- This is the pivot of the load-bearing jaw in a 50 t crane hook, needed 100 times a year.
- It sits in blind bores of 60 mm, each 17 mm deep, in two plates whose inner faces are 80 mm apart. Nothing may show outside.
- The jaw turns on it through 92° in two bronze bushes of 60 mm bore. They leave a gap of 2 mm between them, midway between the plates.
- Load: 217 kN with the jaw shut and still, pushing the pin down and to the left, 65° below the horizontal.
- Grease comes from an M6 nipple in the rear plate, parallel to the axis. Seen from the front, it lies 9 mm left of the axis and 9.5 mm above it, and reaches 8 mm into the pin.
- Rain can reach the joint.

At 217 kN the pin shears at 217,000 / (2 × 2827) = 38 MPa, so strength isn't the difficulty. Its surface is: the ends press on the plates with about 120 MPa, and the bushes rub on the middle. I turn it from 42CrMo4, harden it to 42 HRC, grind it to 59.89 mm, and plate it against rain with 0.025 mm of electroless nickel, which brings it to 59.94 mm for a running fit.

It is 113.5 mm long in 114 mm of room, so the closed plates trap it and no fastener is needed.

The nipple screws into the pin's rear end. As it sits off the axis, it also keeps the pin from turning. From its thread a hole runs to the middle, where a 4 mm cross hole lets the grease out into the gap between the bushes. The cross hole leaves at the upper left, nearly 70° away from the middle of the loaded side.

CAD program (CadQuery, mm):

```python
"""Jaw pin. Grease goes in at its rear end on z = 0, and comes out between the two bushes."""

import cadquery as cq

RUN = 0.06  # play of a pin in a reamed or bored hole
SIDE_PLAY = 0.5
PITCH = {4: 0.7, 5: 0.8, 6: 1.0, 8: 1.25, 10: 1.5, 16: 2.0}
BODY_T = 125
PLATE_T = 22.5
OUTER = BODY_T / 2
INNER = OUTER - PLATE_T
JAW_AT = (150, -227.5)
JAW_PIN_D, JAW_PIN_SEAT = 60, 17
NIPPLE_AT, NIPPLE_THREAD = (141, -218), 6
NIPPLE_TAP = 12
GREASE_WAY_D = 4


def on_jaw(point):
    return point[0] - JAW_AT[0], point[1] - JAW_AT[1]


JAW_PIN_L = 2 * (INNER + JAW_PIN_SEAT) - SIDE_PLAY

nipple, middle = on_jaw(NIPPLE_AT), INNER + JAW_PIN_SEAT

grease_way = (
    cq.Workplane(cq.Plane(origin=(*nipple, middle), normal=(*nipple, 0)))
    .circle(GREASE_WAY_D / 2)
    .extrude(JAW_PIN_D / 2)
)

pin = (
    cq.Workplane("XY")
    .circle((JAW_PIN_D - RUN) / 2)
    .extrude(JAW_PIN_L)
    .edges("%CIRCLE")
    .chamfer(1.5)
    .moveTo(*nipple)
    .circle(NIPPLE_THREAD / 2)
    .cutBlind(NIPPLE_TAP)
    .moveTo(*nipple)
    .circle((NIPPLE_THREAD - PITCH[NIPPLE_THREAD]) / 2)
    .cutBlind(middle + GREASE_WAY_D + 1)
    .cut(grease_way)
)

result = pin
```
